A short shaft takes the drive of a motorised capacitor through the front plate of an RF match box. We need 300 a year.

Datum is the plate's front face. A sintered bronze bush, 6 mm bore, runs from 0 to 16 mm behind it. In front sit a stop arm (hub from 0.5 to 5.5 mm), a stock bevel wheel and a stock mitre gear whose hub ends at 33 mm. Their M3 set screws are at 3, 8.2 and 30.3 mm. Behind the bush a spur pinion runs from 16.1 to 30.1 mm, its set screw at 27.1 mm. All bores are 6 mm.

The shaft turns 334 degrees in 1.9 s and back, all day. The motor's clutch limits it to 0.30 N m; on the pinion's 14 mm pitch radius that is 21 N at the teeth. Gears must come off again in service. It runs in room air at 15 to 40 C.

Everything on this shaft has a 6 mm bore, so it is one plain diameter, 5.96 mm, which runs in the bush and lets the gears slide on. It is 64.1 mm long, from the mitre gear's end to 1 mm past the pinion.

Four set screws press on it. In soft metal they would bruise their seats and work loose, so it is 303 stainless, which also turns well.

Two flats are milled 2.5 mm from the axis. One runs from the front end to the plate's face, the other lies under the pinion's hub. A screw on a flat cannot slip round, and the burr that it raises stays below the round surface, so a gear still pulls off. Both flats face the same way.

Between them the shaft stays fully round, in the bush and under the pinion's teeth. Both ends have 0.5 mm chamfers to lead the gears on.

The part in CadQuery (millimetres):

```python
"""Load shaft."""

import cadquery as cq

SHAFT, SHAFT_PLAY, SHAFT_OUT, FLAT, END_PLAY = 6, 0.04, 33, 0.5, 0.1
LONG_BUSH_L = 16
SPUR_HUB_L = 6
SPUR_L = 14
SPUR_Y = LONG_BUSH_L + END_PLAY + SPUR_L  # the end of the pinion's hub


def flat(d, start, end):
    """The flat for a set screw, toward +x."""
    return cq.Workplane("XY", origin=(d / 2 - FLAT, 0, start)).box(
        d, 2 * d, end - start, centered=(False, True, False)
    )


def drive_shaft(end):
    """Steel under every set screw."""
    return (
        cq.Workplane("XY", origin=(0, 0, -SHAFT_OUT))
        .circle((SHAFT - SHAFT_PLAY) / 2)
        .extrude(SHAFT_OUT + end)
        .edges("%CIRCLE")
        .chamfer(0.5)
        .cut(flat(SHAFT, -SHAFT_OUT, 0))
    )


result = drive_shaft(SPUR_Y + 1).cut(flat(SHAFT, SPUR_Y - SPUR_HUB_L, SPUR_Y + 1))
```
